Carries a pump's motor above a cold tank and seals its shaft. Datum: cover's top face on the shaft's axis.

- Cover: 2 mm steel with a 27.3 mm hole, and M4 screws at (±33, ±31). The joint must be tight.
- Motor: NEMA 23, face at z 15, spigot 38.1 x 1.6 mm, screws on a square of 47.14 mm, flange 5 mm thick; 0.4 kg, 0.12 N·m.
- Shaft: 10 mm, with a 16 mm collar from z 4 to 12.5. A set screw in the collar, at z 8.5, is tightened from the side.
- Shaft seal: 10 x 22 x 7 mm, pressed in.
- Pipe grommets 21 mm wide at (±41, 0).
- Liquid at −20 to 80 °C, ethanol vapour and spray from below; cold must not reach the motor.
- 2,500 a year.

Metal would carry the cold straight to the motor, so I mould the stool in polypropylene with 30 % glass. It insulates, bears ethanol and stays stiff enough for 0.12 N·m.

A foot of 76 x 72 x 3 mm takes the cover's screws, with two round bites beside the grommets. Under it a groove 1.5 mm deep squeezes a 2 mm O-ring by a quarter. A boss of 27 mm centres the stool in the cover and holds the shaft seal from z −4.5 upwards, on a 2 mm floor.

Above the foot a ring of 38.2 mm bore centres the motor's spigot. Four ribbed bosses take 4.2 x 16 tapping screws, which end 1 mm above the foot and so never pierce it. The ring is cut open 16 mm wide on two sides. Air passes there between tank and motor, and a key reaches the set screw.

The model, in CadQuery:

```python
"""Motor stool. Stands the motor off the tank, seals its shaft, and lets air pass between the two."""

from math import cos, radians
import cadquery as cq

WALL = 2.5
DRAFT = 1
ROOT_R = WALL / 2
RIB = 1.8
PUMP_BOLTS = (66, 62)
RISER_X = 41
MOTOR_D = 57
MOTOR_BOLTS = 47.14
MOTOR_PILOT = (38.1, 1.6)
STOOL, STOOL_T, STOOL_H, STOOL_BOSS = (76, 72), 3, 15, 27  # the motor's stool: foot, its thickness, height, boss in the cover
LIP_SEAL, LIP_SEAL_Z, STOOL_RING = (22, 7), -4.5, (30, 2)  # shaft seal DIN 3760 A and the O-ring on the cover
SHAFT_D = 10


def revolved(*profile):
    """Round piece from (diameter, z) corners."""
    points = [(d / 2, z) for d, z in profile]
    return cq.Workplane("XZ").polyline(points).close().revolve(360, (0, 0, 0), (0, 1, 0))


def ring(outside, bore, top, bottom=0):
    return revolved((bore, bottom), (outside, bottom), (outside, top), (bore, top))


def motor_cones(bottom_r, top_r):
    """Cones on the foot, at the motor's screws."""
    cone = cq.Solid.makeCone(bottom_r, top_r, STOOL_H - STOOL_T)
    return (
        cq.Workplane("XY", origin=(0, 0, STOOL_T))
        .rarray(MOTOR_BOLTS, MOTOR_BOLTS, 2, 2)
        .eachpoint(lambda loc: cone.moved(loc))
    )


(ring_d, cord), (seal, _), floor, pilot = STOOL_RING, LIP_SEAL, LIP_SEAL_Z - 2, MOTOR_PILOT[0] + 0.1

stool = (
    cq.Workplane("XY")
    .rect(*STOOL)
    .extrude(STOOL_T)
    .edges("|Z")
    .fillet(5)
    .cut(cq.Workplane("XY").rarray(2 * RISER_X, 1, 2, 1).circle(13).extrude(STOOL_T))
)

# ribs to the motor's screws
ribs = (
    cq.Workplane("XY", origin=(0, 0, STOOL_T))
    .polarArray(MOTOR_BOLTS * cos(radians(45)) - 13 / 2, 45, 360, 4)
    .rect(13, RIB + 0.4)
    .extrude(STOOL_H - STOOL_T - 1, taper=DRAFT)
)
collar = revolved((pilot - 0.3, STOOL_T), (pilot + 5.2, STOOL_T), (pilot + 4.8, STOOL_H), (pilot, STOOL_H))

# vents, and the way to the set screw
vents = cq.Workplane("XY", origin=(0, 0, STOOL_T)).rect(16, MOTOR_D).extrude(STOOL_H, taper=-DRAFT)

stool = stool.union(ribs).union(collar).cut(vents).union(motor_cones(4.4, 4.2))

# the edges in which walls, ribs and bosses rise from the foot, without its outline
reach = MOTOR_BOLTS / 2 + 4.4 + 1
stool = stool.edges(
    cq.selectors.BoxSelector(
        (-reach, -reach, STOOL_T - 0.01), (reach, reach, STOOL_T + 0.01), boundingbox=True
    )
).fillet(ROOT_R)

stool = (
    stool.cut(motor_cones(1.65, 1.8))
    .union(revolved((0, floor), (STOOL_BOSS - 0.4, floor), (STOOL_BOSS, 0), (0, 0)))
    .cut(
        revolved(
            (0, floor),
            (SHAFT_D + 2, floor),
            (SHAFT_D + 2, LIP_SEAL_Z),
            (seal, LIP_SEAL_Z),
            (seal, STOOL_T),
            (0, STOOL_T),
        )
    )
    .cut(ring(ring_d + 2.8 * cord, ring_d, 0.75 * cord))
    .cut(cq.Workplane("XY").rarray(*PUMP_BOLTS, 2, 2).circle(4.3 / 2).extrude(STOOL_T))
)

result = stool
```
